Each ground wheel of a tracked mower turns on a fixed axle, and this part is its core; with six to a mower, 2,400 are needed a year. It holds two sealed ball bearings, 20 x 47 x 14 mm, with their outer faces 124 mm apart and a 96 mm spacer clamped between their inner rings. Two 2.5 mm sheet dishes with 54.2 mm bores are welded to it, their facing sides 31 mm either way from the middle, and it takes up to 3.2 kN from the ground in mud and water.

A thick S235 tube suits this part, as it welds well and its middle is hollow anyway. It is turned to 124 mm long and bored to 42 mm.

The ends are 54 mm across and the middle 56, so a 1 mm shoulder at 31 mm either way stops each dish in its place. Welding the dishes pulls the tube out of round. The bearing seats are therefore ground afterwards, to 46.97 mm: the outer rings turn with the wheel and need a press fit.

Each seat is 14.2 mm deep for a 14 mm bearing. The shoulders behind them are then 95.6 mm apart, 0.4 less than the spacer, and clamping the inner rings does not load the balls sideways. The wall is 3.5 mm over the bearings and 7 mm between the dishes.

CAD program (CadQuery, mm):

```python
"""Wheel hub."""

import cadquery as cq

DISH_GAP = 62
WHEEL_HUB_L, WHEEL_HUB_D = 124, 54
SEAT_DEEP = 14.2  # deeper than the bearing, so that the clamped spacers never load its balls
WHEEL_BEARING = (20, 47, 14, 28.6)  # 6204: bore, outside, width, inner ring's outside
SEAT_PRESS = 0.03

stock = 0

end, seat, r = WHEEL_HUB_L / 2, (WHEEL_BEARING[1] - SEAT_PRESS) / 2 - stock, WHEEL_HUB_D / 2
half = [
    (21, end - SEAT_DEEP),
    (seat, end - SEAT_DEEP),
    (seat, end - 0.5 - stock),
    (seat + 0.5 + stock, end),
    (r - 0.5, end),
    (r, end - 0.5),
    (r, DISH_GAP / 2),
    (r + 1, DISH_GAP / 2),
]
hub = (
    cq.Workplane("XZ")
    .polyline(half + [(u, -v) for u, v in reversed(half)])
    .close()
    .revolve(360, (0, 0, 0), (0, 1, 0))
)

result = hub
```
